Bare driver board for a small fan motor, 12,000 a year. Datum: board centre, top face; Y points along the shaft to the fan.

- Four M3 screws with 5.5 mm heads at (±22.5, ±10), on standoffs.
- The motor lies on top, pressed by a hand with 100 N. Under its rear end hangs a block 9.4 mm wide with 1 mm corners, 2.5 mm deep, from Y = -6.5 back to -11.5. The board must stop it moving forward, against 15 N.
- Motor terminals, 0.4 mm (X) by 2 mm (Y), come down at (±6.35, -8.5) and are soldered last, free of strain.
- Bracket feet, 2 mm thick, are held by 3 mm push rivets at (±15.2, 3.5): hole 3.1 mm, total grip 3 to 4 mm.
- Socket pins, 0.5 mm square, at X = -24, Y = -2, 0 and 2. The plug pushes down with 30 N.

Stay within 60 x 30 mm. Dry indoor use.

The board is both circuit and structure, so I use ordinary 1.6 mm two-layer FR4, etched, drilled and routed. With the 2 mm feet it gives the rivets a grip of 3.6 mm.

The outline is the screw grid plus 3.5 mm all round: 52 x 27 mm, with 3.5 mm corners concentric with the holes. Eight vias round each hole tie its pads together.

A notch 10.2 mm wide comes in from the rear edge and ends at Y = -6.5, where the block bears. Its 1 mm corners match the block's. On 7.4 x 1.6 mm, 15 N makes 1.3 MPa. The hand's 100 N bends the 20 mm left beside it to 132 MPa at most, which FR4 carries.

Slots of 0.8 x 2.8 mm leave each terminal 0.2 mm on each side and about 0.35 mm lengthwise, so the block meets its stop before the terminals touch. The socket holes are 0.75 mm, just over the pins' 0.71 mm diagonal.

The model, in CadQuery:

```python
"""Board. Origin at its centre on the underside; the top face, the brief's datum, is at Z = 1.6."""

import math

import cadquery as cq

BOARD_L, BOARD_W, BOARD_T, BOARD_R = 52, 27, 1.6, 3.5
MOUNT_X, MOUNT_Y, MOUNT_D = 45, 20, 3.1  # for M3 screws or standoffs
RING_VIAS, RING_VIA_D, RING_VIA_R = 8, 0.5, 2.3
NOTCH_W = 10.2  # leaves the motor's block 0.4 on each side
NOTCH_R = 1  # the notch's end is the motor's forward stop: the cap's terminal block bears on it
SLOT_W, SLOT_L = 0.8, 2.8  # plated slots; until soldered, the motor's terminals float 0.2 to each side and 0.35 lengthwise
RIVET_X = 15.2  # for the push rivets that hold the bracket's feet
RIVET_Y = 3.5
RIVET_HOLE = 3.1
SOCKET_X = -24
PINS = 3
PIN_PITCH = 2
PIN_HOLE = 0.75
CAN_L = 20
TERMINAL_X = 6.35
TERMINAL_Z = -22
MOTOR_Y = BOARD_W / 2
NOTCH_END = MOTOR_Y - CAN_L
TERMINAL_Y = MOTOR_Y + TERMINAL_Z
PIN_YS = [(k - (PINS - 1) / 2) * PIN_PITCH for k in range(PINS)]

via_angles = [math.radians((k + 0.5) * 360 / RING_VIAS) for k in range(RING_VIAS)]
via_points = [
    (x + RING_VIA_R * math.cos(a), y + RING_VIA_R * math.sin(a))
    for x in (-MOUNT_X / 2, MOUNT_X / 2)
    for y in (-MOUNT_Y / 2, MOUNT_Y / 2)
    for a in via_angles
]

notch = (
    cq.Workplane("XY")
    .box(NOTCH_W, BOARD_W, BOARD_T, centered=(True, False, False))
    .edges("|Z")
    .fillet(NOTCH_R)
    .translate((0, NOTCH_END - BOARD_W, 0))
)

board = (
    cq.Workplane("XY")
    .box(BOARD_L, BOARD_W, BOARD_T, centered=(True, True, False))
    .edges("|Z")
    .fillet(BOARD_R)
    .cut(notch)
    .faces(">Z")
    .workplane(origin=(0, 0, BOARD_T))
    .rarray(MOUNT_X, MOUNT_Y, 2, 2)
    .hole(MOUNT_D)
    .pushPoints(via_points)
    .hole(RING_VIA_D)
    .pushPoints([(-RIVET_X, RIVET_Y), (RIVET_X, RIVET_Y)])
    .hole(RIVET_HOLE)
    .pushPoints([(SOCKET_X, y) for y in PIN_YS])
    .hole(PIN_HOLE)
    .pushPoints([(-TERMINAL_X, TERMINAL_Y), (TERMINAL_X, TERMINAL_Y)])
    .slot2D(SLOT_L, SLOT_W, 90)
    .cutThruAll()
)

result = board
```
